At the saddle end of a robot's cross frame, the two rail-carrying members must be held together at the rear, against about 1.5 kN sideways at the height of the rails, 125 above the saddle, when the robot runs into an end stop. Measured from the frame's middle and the saddle's top, each member's rear end has M6 threads at 190 and 225, 7 and 118 up. An endless drive belt passes on each side: 25 wide, centred at 148, its two runs between 25 and 75 up. Two 4 mm sensor leads run beside each belt at 177 and 172, 20 and 40 up. A sheet-metal box leaves 466 mm of width and begins 130 up. With the box and its cables out of the way, it must come off upward without disturbing the belts. The frame needs one, which makes 120 a year.

Belts and leads cross exactly where the tie has to stand, and with closed windows it could only come off after the belts. I take a 12 mm plate of 6061-T6, 464 by 125, and cut two notches that are open at the foot. With the box off and its screws out, it lifts straight up over belts and leads.

Each notch runs from 108 to 180 and is 83 mm high. That leaves 8.5 mm above the belt and room beside it for both leads. What remains above the notches is a band 42 mm high at the level of the rails, where the side force acts; 1.5 kN along it is 3 MPa. The force also tips the members sideways, which bends the band: if their feet gave no hold against tipping, each end would take 1500 x 125 / 2 = 94 N m, or 27 MPa in a section 12 by 42. Together that is 30 MPa, and 6061-T6 yields at about 240. Four M6 screws at each end hold the plate flat on the members. The notches' inner corners have a 6 mm radius. The outline is cut by laser, the screw holes are drilled in a jig.

The part in build123d (millimetres):

```python
"""Rear tie."""

import math
from itertools import product as combinations
from typing import NamedTuple
from build123d import *

RIGHT = (1, 0, 0)
REAR = (0, 1, 0)
PITCH = {3: 0.5, 4: 0.7, 5: 0.8, 6: 1, 8: 1.25, 10: 1.5, 14: 2}  # ISO 261
CORE = {3: 2.5, 4: 3.3, 5: 4.2, 6: 5, 8: 6.8, 10: 8.5, 14: 12}
CLEARANCE = {3: 3.4, 4: 4.5, 5: 5.5, 6: 6.6, 8: 9, 10: 11, 14: 15.5}  # ISO 273
CLINCH_NUT = {4: (5.4, 7.9), 5: (6.4, 8.7)}  # hole in the sheet, body
SUNK_HEAD = 2.24  # ISO 10642, in diameters
SHEET = 2
PULLEY_R = 23.25
MEMBER_Y = (-1515, 160)
MEMBER_H = 125
TIE_T, TIE_HALF, TIE_SCREW_X, TIE_SCREW_IN, TIE_NOTCH = 12, 232, (190, 225), 7, (108, 180)
CROSS_BELT_Z = 50


def front(y=0):
    """Sketch plane (x, z); it extrudes to the front."""
    return Plane.XZ.offset(-y)


def aim(at, z, x=None):
    """The place of a piece whose origin lies at a point, with its z and x along the given ways."""
    return Location(Plane(at, x or (REAR if abs(Vector(z).X) > 0.5 else RIGHT), z))


def point(place, *at):
    return (place * Pos(*at)).position


def heading(place, way):
    return point(place, *way) - place.position


def grid(*axes):
    """All points whose coordinates are taken from the given numbers or lists."""
    return list(combinations(*(axis if isinstance(axis, (tuple, list, range)) else (axis,) for axis in axes)))


def both(size):
    return (-size, size)


def outline(plane, corners):
    """A polygon; a third number rounds that corner."""
    with BuildSketch(plane) as sketch:
        Polygon(*(corner[:2] for corner in corners), align=None)
        for a, b, radius in (corner for corner in corners if len(corner) > 2 and corner[2]):
            fillet(sketch.vertices().sort_by_distance((a, b, 0))[0], radius)
    return sketch.sketch


def rect(plane, across, along, radius=0):
    (a0, a1), (b0, b1) = sorted(across), sorted(along)
    return outline(plane, [(a0, b0, radius), (a1, b0, radius), (a1, b1, radius), (a0, b1, radius)])


def tapped_hole(size, depth):
    """A thread of that depth, drilled two pitches deeper."""
    core, end = CORE[size] / 2, depth + 2 * PITCH[size]
    section = [(0, 0), (size / 2, 0), (size / 2, -depth), (core, -depth), (core, -end), (0, -end - core / math.tan(math.radians(59)))]
    return Solid.revolve(Face(Wire.make_polygon([(r, 0, z) for r, z in section])), 360, Axis.Z)


class Bolts(NamedTuple):
    """A screwed joint: the heads bear at spots and face along way; the thread takes hold grip further in."""
    way: tuple
    spots: list
    size: int
    length: int
    grip: float
    head: str = "Cap"

    def places(self, inward=0):
        return [aim(spot, self.way) * Pos(0, 0, -inward) for spot in self.spots]

    def moved(self, place):
        return self._replace(way=tuple(heading(place, self.way)), spots=[tuple(point(place, *spot)) for spot in self.spots])

    def holes(self, diameter=None):
        """The holes through what the screws clamp."""
        radius = (diameter or CLEARANCE[self.size]) / 2
        cutter = Solid.make_cylinder(radius, self.grip, Plane((0, 0, -self.grip)))
        if self.head == "Sunk":
            rim = SUNK_HEAD * self.size / 2
            cutter = cutter.fuse(Solid.make_cone(radius, rim, rim - radius, Plane((0, 0, radius - rim))))
        return [place * cutter for place in self.places()]

    def pockets(self, diameter, height):
        """Counterbores or access holes over the heads."""
        return [place * Solid.make_cylinder(diameter / 2, height) for place in self.places()]

    def threads(self, through=0):
        """The tapped holes, two pitches longer than the screws reach, or through a wall of that thickness."""
        return [place * tapped_hole(self.size, max(through, self.length - self.grip) + 2 * PITCH[self.size]) for place in self.places(self.grip)]

    def clinch_holes(self):
        return self.seats(CLINCH_NUT[self.size][0], SHEET)

    def seats(self, diameter, depth):
        """Plain holes beyond the grip, for clinch nuts, stand-offs or screws with nuts."""
        return [place * Solid.make_cylinder(diameter / 2, depth) for place in self.places(self.grip + depth)]


TIE_SPOTS = grid([s * x for s in (-1, 1) for x in TIE_SCREW_X], (TIE_SCREW_IN, MEMBER_H - TIE_SCREW_IN))
REAR_TIE_BOLTS = Bolts(REAR, [(x, MEMBER_Y[1] + TIE_T, z) for x, z in TIE_SPOTS], 6, 25, TIE_T)
CUT = Mode.SUBTRACT

with BuildPart() as part:
    extrude(rect(front(MEMBER_Y[1] + TIE_T), both(TIE_HALF), (0, MEMBER_H), 3), TIE_T)
    for x in (-1, 1):
        extrude(rect(front(MEMBER_Y[1] + TIE_T), (x * TIE_NOTCH[0], x * TIE_NOTCH[1]), (-TIE_T, CROSS_BELT_Z + PULLEY_R + 10), 6), TIE_T, mode=CUT)
    add(REAR_TIE_BOLTS.holes(), mode=CUT)

result = part.part
```
